- Ties together the three tines of a carton fork, so that they share a sideways load.
- Datum: the tines' carrying face, and the middle tine.
- The tines are 12 mm thick and stand 108 mm apart. Their back edges lie in one plane, each with an M6 thread, 12 mm deep, 30 mm above the carrying face.
- They hang from a plate that ends 138 mm above the carrying face, and are slender sideways.
- Load: 240 N sideways when a 30 kg carton is swung. It may all meet one outer tine, and two thirds of it should then pass to the others.
- One on each robot, 300 a year; dry and dusty.

Left alone, one tine could take the whole 240 N, while its neighbours stand idle. A flat bar across the back edges makes all three give way together.

It passes on 160 N. At a screw hole, 20 × 6 mm bar has 13.4 × 6 = 80 mm² left, so the stress is 2 MPa, and aluminium 6061-T6 is ample. The 6 mm also suit the screw: an M6 × 16 then goes 10 mm into a 12 mm thread.

The bar is 240 mm long and ends 6 mm past the outer tines. Its three 6.6 mm holes only need to clear the screws, so the laser cuts them with the outline and nothing is drilled. The corners have a 3 mm radius.

CAD program (CadQuery, mm):

```python
"""Tine bar.

x runs along the bar from the middle tine, and y points up, with the tines' carrying face at y = -608.
The bar lies on the tines' back edges with z = 0.
"""

import cadquery as cq

CLEAR = {6: 6.6}
FORK_HALF = 120
TINES = (-108, 0, 108)
TIE_Z, TIE_T = -578, 6

result = (
    cq.Workplane("XY", origin=(0, TIE_Z, 0))
    .rect(2 * FORK_HALF, 20)
    .extrude(TIE_T)
    .edges("|Z")
    .fillet(3)
    .faces(">Z")
    .workplane(origin=(0, TIE_Z, TIE_T))
    .pushPoints([(y, 0) for y in TINES])
    .hole(CLEAR[6])
)
```
